In the floor lock of a mobile trainer, one long link carries the push between a foot-operated crank at the rear and a rocker at the front that holds the support pads down. Its two pins are 10 mm shoulder screws with 16 mm long shoulders, 678.3 mm apart; the rear one swings 65° on a 23 mm radius. Between them it passes three walls through slots 20 mm wide. With the machine loaded to its worst pose the link is in compression at 2.2 kN, light weight helps to keep the whole machine within 50 kg, and 120 a year are needed.

A strut 678 mm long under 2.2 kN fails by buckling before anything else. A 15 mm square aluminium tube with 2 mm walls has a second moment of 3,000 mm⁴, so it buckles at π² × 69,000 × 3,000 / 678² = 4.4 kN, twice the load.

The tube is 15 mm wide, so it has 1 mm of play on the 16 mm shoulders and clears the slots by 2.5 mm on each side.

It is sawn to length and drilled through at both ends, 10.1 mm for the 10 mm pins. The pins bear on two walls of 2 mm, 40 mm² in all, at 55 MPa. 10 mm of tube stays beyond each pin's centre. Nothing is bent or welded, so the tube keeps its full temper.

CAD program (FreeCAD, mm):

```python
"""Lock rod."""

import math
import FreeCAD as App
import Part
from FreeCAD import Vector

LOCK_AT = (-160, 96)
LOCK_PAST = 4
LINK_R = (28, 23)
LINK_TUBE = 15
LINK_END = 10
LINK_BORE = 10.1
ROCKER_AT = [(-128, 40), (541, 38)]
ROCKER_PINS = [(-84, 24), (0, 75)]
TUBE_WALL = 2


def polar(r, angle):
    return r * math.cos(math.radians(angle)), r * math.sin(math.radians(angle))


def shifted(points, origin):
    return [(origin[0] + x, origin[1] + y) for x, y in points]


def drill(shape, at, way, d, depth):
    """Cuts a hole from a place along a direction."""
    return shape.cut(Part.makeCylinder(d / 2, depth, at, way))


LINK_ENDS = [shifted([pin], pivot)[0] for pin, pivot in zip(ROCKER_PINS, ROCKER_AT)]
CRANK_PINS = [polar(r, math.degrees(math.atan2(z - LOCK_AT[1], x - LOCK_AT[0])) + LOCK_PAST) for r, (x, z) in zip(LINK_R, LINK_ENDS)]
LINK_RUNS = [Vector(*end, 0) - Vector(*LOCK_AT, 0) - Vector(*pin, 0) for end, pin in zip(LINK_ENDS, CRANK_PINS)]
length = LINK_RUNS[1].Length

bore = LINK_TUBE - 2 * TUBE_WALL
piece = Part.makeBox(length + 2 * LINK_END, LINK_TUBE, LINK_TUBE, Vector(-LINK_END, -LINK_TUBE / 2, -LINK_TUBE / 2))
piece = piece.cut(Part.makeBox(length + 2 * LINK_END, bore, bore, Vector(-LINK_END, -bore / 2, -bore / 2)))
for x in (0, length):
    piece = drill(piece, Vector(x, -LINK_TUBE / 2, 0), Vector(0, 1, 0), LINK_BORE, LINK_TUBE)

result = piece
Part.show(result)
```
